Side wall of a belt guard, on the side of a diesel generator set away from the aisle. Air for a large fan has to pass through it; fingers must not reach the belts or the fan's blades.

Datum: the fan's axis, at the rear face of the fan guard. x runs toward the engine, y outward, z up. The wall joins:
- the fan guard at x = 0;
- the floor at z = −617, whose edge lies at y = 472;
- the back plate at x = 241, above z = −265. Its edge is upright at y = 472 up to z = 280, then leans in to y = 427 at z = 448;
- a cover at x = 259, whose top, 2 mm thick, lies from z = −267 to −265;
- the roof, whose edge falls from (0, 392, 587) to (241, 429, 448).

Two stiffening bars bolt on inside with M8 pairs, 114 apart in x, centred at (106, −134) and (106, 255). M6 holes at (16, 39) and (180, 39) serve options.

The nearest belt runs at y = 310. Inside this wall the fan guard is open to the fan, whose blades reach out to a radius of 495 and back to x = −75. Openings may be 12 mm wide at most. 400 a year.

Air and fingers pull in opposite directions, and the distance to the nearest moving part settles it. The belt is 160 mm from the wall, but the fan's blades come within 100 mm of the nearest slots. A slot 9 mm wide needs 80 mm (ISO 13857), so it is safe and still passes air. I use slots of 22 × 9 in staggered rows, pitched 26 and 14, which leaves 4 mm bars between ends and 5 mm between rows.

The wall is one sheet of 2 mm DC01, slotted and cut by laser. A single 15° fold at z = 280 follows the back plate's edge and stiffens the panel. Two sheets would need a seam there.

Below z = −267 the sheet is 18 mm wider, so that it meets the cover that stands further back. Its top is cut along the roof's slope. The slots stop short of all edges, and solid bands stay round the bolt holes, so there is metal to weld and to clamp.

At 400 a year a punching tool for this outline would not pay. The guard is welded up first and powder coated whole.

CAD program (CadQuery, mm):

```python
"""Far belt guard, drawn as the near one and mirrored. x = 0 lies 18 mm toward the engine from the fan guard's rear face."""

import math
import cadquery as cq

SHEET_T = 2
SHROUD_Z = 587
GUARD_X, GUARD_Z, BELT_GUARD_X, BELT_GUARD_Y = (-140, -18), (-617, SHROUD_Z), 223, 470
DAMPER_COVER_X, GUARD_STEP = 241, -265  # below the step the guard's back stands out behind the crank damper
GUARD_KNEE, GUARD_LEAN, GUARD_SLOPE = 280, 15, 30
STIFFENERS_AT, STIFFENER_BOLTS = ((88, -134), (88, 255)), ((-57, 0), (57, 0))
GUARD_SPARES = ((-2, 39), (162, 39))  # holes for options
SLOT_L, SLOT_W, SLOT_PITCH = 22, 9, (26, 14)


def slots(us, vs, under=lambda u: math.inf):
    """The centres of a field of guard slots in staggered rows, below an optional sloping edge."""
    found = []
    for row in range(int((vs[1] - vs[0] - SLOT_W) // SLOT_PITCH[1]) + 1):
        u, v = us[0] + SLOT_PITCH[0] / 2 * (row % 2), vs[0] + row * SLOT_PITCH[1]
        while u + SLOT_L <= us[1] and v + SLOT_W <= under(u + SLOT_L):
            found.append((u + SLOT_L / 2, v + SLOT_W / 2))
            u += SLOT_PITCH[0]
    return found


def lean_y(z):
    """The inner face of the belt guard's near side, which leans in above its knee."""
    return (z - GUARD_KNEE) * math.tan(math.radians(GUARD_LEAN)) - BELT_GUARD_Y


def roof_z(x):
    """The underside of the belt guard's sloping roof."""
    return GUARD_Z[1] - (x - GUARD_X[1]) * math.tan(math.radians(GUARD_SLOPE))


def make_near_belt_guard():
    x0, x1, (z0, z1), y = GUARD_X[1], BELT_GUARD_X, GUARD_Z, -BELT_GUARD_Y
    lean = math.radians(GUARD_LEAN)
    edge = lambda x: (roof_z(x) - GUARD_KNEE - SHEET_T * math.sin(lean)) / math.cos(lean)
    upper = slots((x0 + 12, x1 - 20), (10, 300), lambda x: roof_z(x) - GUARD_KNEE - 14)
    lower = [((x0 + 12, x1 - 8), (-590, -500)), ((x0 + 25, x1 - 20), (-470, -170)), ((x0 + 30, 152), (-115, 225)), ((172, x1 - 14), (30, 268))]

    # the sheet, bent at the knee
    top_y, top_z = lean_y(z1 + 5), z1 + 5
    knee_rise = SHEET_T * math.tan(lean / 2)
    mid_x = (x0 + x1) / 2
    guard = (
        cq.Workplane("YZ", origin=(x0, 0, 0))
        .polyline([
            (y, z0),
            (y, GUARD_KNEE),
            (top_y, top_z),
            (top_y - SHEET_T * math.cos(lean), top_z + SHEET_T * math.sin(lean)),
            (y - SHEET_T, GUARD_KNEE + knee_rise),
            (y - SHEET_T, z0),
        ])
        .close()
        .extrude(x1 - x0)
        .edges(cq.selectors.NearestToPointSelector((mid_x, y, GUARD_KNEE)))
        .fillet(SHEET_T)
        .edges(cq.selectors.NearestToPointSelector((mid_x, y - SHEET_T, GUARD_KNEE + knee_rise)))
        .fillet(2 * SHEET_T)
    )

    # the extension behind the crank damper
    damper_cover = (
        cq.Workplane("XZ", origin=(0, y, 0))
        .moveTo(x1, z0)
        .rect(DAMPER_COVER_X - x1, GUARD_STEP - SHEET_T - z0, centered=False)
        .extrude(SHEET_T)
        .edges("|Y")
        .edges(">X and >Z")
        .fillet(3)
    )
    guard = guard.union(damper_cover)

    # planes just inside the upright and the leaning sheet, facing outwards
    upright = cq.Workplane("XZ", origin=(0, y + SHEET_T, 0))
    normal = cq.Vector(0, -math.cos(lean), math.sin(lean))
    knee = cq.Vector(0, y, GUARD_KNEE)
    leaning = cq.Workplane(cq.Plane(knee - normal * SHEET_T, cq.Vector(1, 0, 0), normal))
    through = 3 * SHEET_T

    # the top edge follows the sloping roof
    roof = (
        leaning
        .polyline([(x0, edge(x0)), (x1, edge(x1)), (x1, edge(x0) + 20), (x0, edge(x0) + 20)])
        .close()
        .extrude(through)
    )
    guard = guard.cut(roof)

    bolts = [(x + u, z + v) for x, z in STIFFENERS_AT for u, v in STIFFENER_BOLTS]
    guard = guard.cut(upright.pushPoints(bolts).circle(9 / 2).extrude(through))
    guard = guard.cut(upright.pushPoints(GUARD_SPARES).circle(6.6 / 2).extrude(through))

    guard = guard.cut(leaning.pushPoints(upper).rect(SLOT_L, SLOT_W).extrude(through))
    for field in lower:
        guard = guard.cut(upright.pushPoints(slots(*field)).rect(SLOT_L, SLOT_W).extrude(through))
    return guard


result = make_near_belt_guard().mirror("XZ")
```
